- The soft face of a stop that guides a fuel cell stack as it is lowered onto its fixture.
- It mounts on the upright face of an aluminium angle, 66 mm wide, 48 mm high and 16 mm thick. Two M6 threads go through it, 36 mm apart about its middle and 30 mm above the fixture plate. Datum: that face and the fixture plate's top.
- The stack's steel foot comes down 21 mm in front of the face. Its lower edge ends 19 mm above the fixture plate, and it is wider than the angle. There it stands on a seat, whose edge is 20.5 mm in front of the face.
- About 1 mm of play is wanted once the stack is down.
- The 90 kg stack may swing or lean against the pad with its full weight.
- No metal may touch the foot, even after wear; the pad is replaceable from the front.
- 300 a year.

The foot slides down the pad, so I want something slippery that gives before the foot's finish does: acetal, milled from plate.

At 20 mm thick it leaves the 1 mm of play, and clears the seat by 0.5 mm. It is as wide as the angle, 66 mm, and 36 mm high, set from 12 to 48 mm above the fixture plate. Inside the face's 3 mm chamfer, the foot meets it over a height of 26 mm and a width of 60 mm. Less the two screw recesses that is about 1,300 mm², and the stack's 883 N presses with 0.7 MPa.

Two M6 screws, 36 mm apart, go in from the front. Their 13 mm counterbores are 14 mm deep and leave a 6 mm floor. Washers spread the load on the plastic, and the heads lie 6.4 mm below the face. The pad can wear by that much before metal shows. The corners have a 5 mm radius.

With a square top edge, a foot that hangs more than 1 mm too near the angle would land on the pad instead of sliding down it. The face therefore has a 3 mm chamfer all round, which catches a foot up to 4 mm off.

CAD program (FreeCAD, mm):

```python
"""End stop pad, lying on its back: z = 0 lies on the angle's face. Once fitted, y points up, and y = 0 is 30 mm above the fixture plate."""

import FreeCAD as App
import Part
from FreeCAD import Vector

CLEAR = {3: 3.4, 4: 4.5, 5: 5.5, 6: 6.6, 8: 9, 10: 11, 12: 13.5}  # ISO 273
STOP_SCREW = 18
END_PAD = (20, 66, 36)
PAD_FLOOR = 6


def plate(w, h, thickness, r=2):
    box = Part.makeBox(w, h, thickness, Vector(-w / 2, -h / 2, 0))
    corners = [e for e in box.Edges if e.BoundBox.ZLength > thickness / 2]
    return box.makeFillet(r, corners)


def stop_pad(size):
    thickness, width, height = size
    pad = plate(width, height, thickness, 5)
    for x in (-STOP_SCREW, STOP_SCREW):
        hole = Part.makeCylinder(CLEAR[6] / 2, thickness + 2, Vector(x, 0, -1))
        counterbore = Part.makeCylinder(6.5, thickness - PAD_FLOOR + 1, Vector(x, 0, PAD_FLOOR))
        pad = pad.cut(hole).cut(counterbore)
    return pad


pad = stop_pad(END_PAD)
top = max(pad.Faces, key=lambda f: f.CenterOfMass.z)
pad = pad.makeChamfer(3, top.OuterWire.Edges)  # leads the foot in

result = pad
Part.show(result)
```
